This rib ends the centre panel of a drone's wing (chord 538 mm, 12% thick) and carries a motor nacelle, a fin that is also a landing foot, and the removable outer panel; 40 are needed a year. Measured aft of the leading edge and up from the chord plane, it holds a 36 mm spar tube, into which the outer panel's own tube slides, at (143, 12), a 3 mm rear spar with a 16 mm tenon at 332, a 12 × 3 mm hinge bearing at (364, 0) and a 30 × 12 mm socket at (272, 4). The elevon's 4 mm hinge rod runs through the bearing and on through the rib, and draws out to outboard when fin and outer panel are off. The nacelle motor's leads, a 9.7 mm bundle, pass down through the lower flange 72 mm aft of the leading edge and 15 mm inboard of the outboard face. On its outboard face, M5 screws with 8 mm sleeves hold the nacelle at (48, 10) and (100, 12), and the fin at (322, ±10) and (410, 0). The outer panel's 10 mm pins enter 25 mm deep at (178, 8) and (455, 0), and an M4 screw from below locks the front one. A landing brings 38 N m fore and aft through the fin, and 25 N m sideways. The shop's chamber is 340 × 340 × 380 mm.

So many seats in one closed section call for a printed part, and at 40 a year powder-printed PA12 needs no tool. I make it a box 53 mm wide with 1 mm flanges bonded to the skins, a 1.5 mm inboard web and a 2.5 mm outboard web, where everything bolts on.

The fin's sideways moment would bend that web, so a cross wall stands behind its screws: 2.5 mm thick at 322 and 1.5 mm at 410. They hand the load to the skins. The sleeves sink 2 mm into reamed seats and so act as dowels.

The spar tube already places the outer panel, so the front pin's hole is loose, at 10.6 mm. The rear one is 10.2 mm high and 1 mm longer fore and aft; it alone sets the panel's angle. Windows lighten both webs. The rib is 475 mm long and is drawn lying at 48 degrees, which fits the chamber.

The part in build123d (millimetres):

```python
"""Port joint rib."""

import math
from functools import cache
from build123d import *

SEAM = 935
TIP_SEAM = 1850
CHORD, TIP_LE, TIP_TE = 538, 40, 407
THICKNESS, CAMBER, CAMBER_END = 0.12, 0.3, 0.66  # share of the chord; slope of the camber line at the nose; share of the chord where the camber ends
SKIN = 0.4
BOND = 0.08
RIM = 0.08
BED = SKIN + BOND  # depth of all that is bonded under a skin
GLUE_PLAY = 0.3
LEAD_IN = 0.6
SPAR_Y, SPAR_Z = 143, 12
CENTRE_SPAR = (36, 34)
PLY = 3
JOINT_RIB_X = (878, 931)
JOINT_RIB = (1.5, 1, 2.5)
CROSS_WALLS = (2.5, 1.5)  # in the joint rib, behind the fin's front and rear screws
TENON = 16
LOCK_Y = 178
LOCK_Z = 8
LOCK_X = 917
LOCK_D = 10
LOCK_SPAN = (906, 988)
LOCK_GROOVE = (6, 4.6)
LOCK_SCREW = 20
LOCK_SEAT = -7
DOWEL_Y = 455  # of the rear pin
CONNECTOR_Y, CONNECTOR_Z, CONNECTOR_SIZE = 272, 4, (30, 12)
SLEEVE_SEAT = 8.02
BOLT_SLEEVE = (12, 1.5, 10)
WEB_AHEAD = 32
ELEVONS = {  # first and last x, y of the hinge at the first, its sweep, length of the rod
    "inner": (102, 876, 364, 0, 86),
    "outer": (989, 1775, 358, 3.5, 150),
}
HINGE_ROD = (4, 891)
BEARING, BALL = (12, 3), (8, 5)  # spherical plain bearing, diameters and widths: the ring lies square in its rib, and the ball follows the rod
NACELLE_LEAD = (-19, 72)
NACELLE_SCREWS, FIN_SCREWS, TONGUE_T = ((48, 10), (100, 12)), ((322, 10), (322, -10), (410, 0)), 8  # y and z
JOINT_NEST = Rot(48, 0, 0)
ALONG_X = Rot(0, 90, 0)
FLIP = Rot(0, 180, 0)


def cos(degrees):
    return math.cos(math.radians(degrees))


def steps(a, b, count):
    return [a + (b - a) * k / count for k in range(count + 1)]


def outline(*runs):
    """A closed wire: a spline through each run of points (a run may be one point), and straight lines between the runs."""
    runs = [[Vector(p) for p in run] for run in runs]
    edges = []
    for run, following in zip(runs, runs[1:] + runs[:1]):
        if len(run) > 1:
            edges.append(Edge.make_spline(run, parameters=list(range(len(run)))))
        if (run[-1] - following[0]).length > 1e-6:
            edges.append(Edge.make_line(run[-1], following[0]))
    return Wire(edges)


def lofted(section, a, b, pitch=60):
    """A smooth solid through section(s) at even steps from a to b."""
    return Solid.make_loft([section(s) for s in steps(a, b, max(3, round(abs(b - a) / pitch)))])


def at_x(x, points):
    return [(x, y, z) for y, z in points]


def plan(x):
    """y of the wing's leading and trailing edge."""
    t = max(0, (x - SEAM) / (TIP_SEAM - SEAM))
    return TIP_LE * (0.3 * t + 0.7 * t * t), CHORD + (TIP_TE - CHORD) * (0.6 * t + 0.4 * t * t)


def foil(chord, s, side):
    """A point of the wing section at s squared of the chord: camber in front, a symmetric wedge behind."""
    u = s * s
    camber = CAMBER * u * max(0, 1 - u / CAMBER_END) ** 2
    half = 5 * THICKNESS * (0.2969 * s - 0.126 * u - 0.3516 * u**2 + 0.2843 * u**3 - 0.1036 * u**4)
    return chord * u, chord * (camber + side * half) + side * (SKIN + RIM) * u


def under_face(edges, s, side, depth):
    """The point (y, z) that lies depth under the upper (side 1) or lower (-1) face, at s squared of the chord."""
    le, te = edges
    (y, z), (ya, za), (yb, zb) = (foil(te - le, s + e, side) for e in (0, -1e-5, 1e-5))
    run = math.hypot(yb - ya, zb - za)
    return le + y + side * depth * (zb - za) / run, z - side * depth * (yb - ya) / run


def chord_root(edges, y):
    return math.sqrt(min(max((y - edges[0]) / (edges[1] - edges[0]), 0), 1))


def contour(edges, side, depth=0.0, y0=-1e3, y1=1e3, count=22):
    """Points of one face between y0 and y1, depth under it."""
    return [under_face(edges, s, side, depth) for s in steps(chord_root(edges, y0), chord_root(edges, y1), count)]


def wing_body(x0, x1, depth, y0=-1e3, y1=1e3, station=None):
    """The room inside the wing, depth under its faces; with a station, that section all along."""
    def section(x):
        upper, lower = (at_x(x, contour(plan(station or x), side, depth, y0, y1)) for side in (1, -1))
        return outline(upper, lower[::-1])
    return lofted(section, x0, x1)


def hinge_y(name, x):
    first, _, y, sweep, _ = ELEVONS[name]
    return y - (x - first) * math.tan(math.radians(sweep))


def web_y(name, x):
    """y of the middle of the rear spar."""
    return hinge_y(name, x) - WEB_AHEAD / cos(ELEVONS[name][3])


def block(x, y, z, place=Location()):
    """A box between the given limits."""
    return place * Solid.make_box(x[1] - x[0], y[1] - y[0], z[1] - z[0], Plane((x[0], y[0], z[0])))


def rod(d, z0, z1, place=Location()):
    return place * Solid.make_cylinder(d / 2, z1 - z0, Plane((0, 0, z0)))


def bore(d, z0, z1, place=Location()):
    """A hole from z0 to its mouth at z1, which has a lead-in."""
    way, r = math.copysign(1, z1 - z0), d / 2
    corners = [(0, z0), (r, z0), (r, z1 - way * LEAD_IN), (r + LEAD_IN + 0.1, z1 + way * 0.1), (0, z1 + way * 0.1)]
    return place * Solid.revolve(Face(Wire.make_polygon([(u, 0, z) for u, z in corners])), 360, Axis.Z)


def window(x, y, radius, z=(-80, 80)):
    """An upright prism with round corners."""
    face = Face(Wire.make_polygon([(x[0], y[0], z[0]), (x[1], y[0], z[0]), (x[1], y[1], z[0]), (x[0], y[1], z[0])]))
    return Solid.extrude(face.fillet_2d(radius, face.vertices()), (0, 0, z[1] - z[0]))


def cut(*tools):
    add(list(tools), mode=Mode.SUBTRACT)


def tongue_sleeves(spots):
    return [Pos(SEAM + TONGUE_T / 2, y, z) * ALONG_X for y, z in spots]


lock_screw = Pos(LOCK_X, LOCK_Y + LOCK_GROOVE[0] / 2 + 2.2, LOCK_SEAT) * FLIP  # its head seats on the insert, and its shank crosses the groove beside the pin's neck


def across(y, z, radius, x):
    """A window through a web that lies between these x."""
    return ALONG_X * window((-z[1], -z[0]), y, radius, x)


def mortise(x, tall):
    """For a tenon of the inner rear spar, in sintered nylon."""
    y, half = web_y("inner", 0), (PLY + GLUE_PLAY) / 2
    return block(x, (y - half, y + half), (-(tall + GLUE_PLAY) / 2, (tall + GLUE_PLAY) / 2))


joint_sleeves = tongue_sleeves(NACELLE_SCREWS + FIN_SCREWS)
joint_inserts = [sleeve * Pos(0, 0, -BOLT_SLEEVE[2]) for sleeve in joint_sleeves]  # sunk, so that the sleeves are dowels too


@cache
def joint_rib():
    """A box that ends the centre panel and carries nacelle, fin and outer panel.

    A fin brings 38 N m in a landing, and 25 sideways when its foot grips. A cross wall stands behind each of its screws, and hands these to skins and rear spar.
    """
    (x0, x1), (inboard, flange, outboard) = JOINT_RIB_X, JOINT_RIB
    spar, lock, rear = (Pos(0, y, z) * ALONG_X for y, z in ((SPAR_Y, SPAR_Z), (LOCK_Y, LOCK_Z), (DOWEL_Y, 0)))
    axis, web = Pos(0, hinge_y("inner", x0), 0) * ALONG_X, web_y("inner", x0)
    socket = lambda more, x: across(*[(v - size / 2 - more, v + size / 2 + more) for v, size in zip((CONNECTOR_Y, CONNECTOR_Z), CONNECTOR_SIZE)], 2 + more, x)
    solid = [rod(CENTRE_SPAR[0] + 4.3, x0, x1, spar), rod(LOCK_D + 5, LOCK_SPAN[0] - 3, x1, lock), rod(LOCK_D + 5, LOCK_SPAN[0] - 3, x1, rear), rod(8, x0, x1, axis), rod(18, x1 - 10, x1, axis),
             rod(BEARING[0] + 4, x0, x0 + 7, axis), rod(11, -LOCK_SCREW - 3, 16, lock_screw), socket(2, (x1 - 10, x1)), block((x0, x0 + 5), (FIN_SCREWS[0][0], web + 4), (-30, 30)),
             *[block((x0, x1), (y - wall / 2, y + wall / 2), (-30, 30)) for (y, _), wall in zip(FIN_SCREWS[1:], CROSS_WALLS)], *[rod(12.5, -11.5, 1, place) for place in joint_inserts]]
    with BuildPart() as box:
        add(wing_body(x0, x1, BED, y1=DOWEL_Y + 20))
        cut(wing_body(x0 + inboard, x1 - outboard, BED + flange, y1=DOWEL_Y + 30).cut(*solid))
        cut(across((26, 112), (-6, 22), 9, (x0 - 1, x0 + 3)), across((194, 246), (-10, 24), 12, (x0 - 1, x0 + 3)), across((256, 282), (-4, 12), 7, (x0 - 1, x0 + 3)),
            across((380, 396), (-6, 6), 5, (x0 - 1, x0 + 3)), across((60, 88), (-5, 29), 10, (x1 - 4, x1 + 1)), across((198, 246), (-11, 27), 12, (x1 - 4, x1 + 1)))
        cut(*[bore(CENTRE_SPAR[0] + GLUE_PLAY, x0 + 9, end, spar) for end in (x0, x1)], mortise((x0 - 1, x0 + PLY + 0.2), TENON), socket(GLUE_PLAY / 2, (x1 - 11, x1 + 1)))
        cut(bore(LOCK_D + 0.6, LOCK_SPAN[0] - 4, x1, lock), *[bore(LOCK_D + 0.2, LOCK_SPAN[0] - 4, x1, rear * Pos(0, y, 0)) for y in (-0.5, 0, 0.5)])  # the rear pin alone sets the panel's angle
        cut(rod(HINGE_ROD[0] + 0.8, x0, x1, axis), bore(BEARING[0] + 0.2, x0 + BEARING[1], x0, axis), rod(BALL[0] + 0.6, x0, x0 + BALL[1], axis), bore(14, x1 - 8, x1, axis))  # pliers reach the rod's end
        cut(rod(5, -8.5, 1, lock_screw), rod(4.4, -LOCK_SCREW - 1, 0, lock_screw), rod(8, 0, 20, lock_screw))
        cut(*[hole for place in joint_inserts for hole in (rod(6, -10, 1, place), rod(SLEEVE_SEAT, 0, 5, place))])
        cut(rod(14, -40, 0, Pos(SEAM + NACELLE_LEAD[0], NACELLE_LEAD[1], 0)))
    return box.part


piece = joint_rib()
nest = JOINT_NEST

with BuildPart() as lying:
    add(nest * piece)

result = lying.part
```
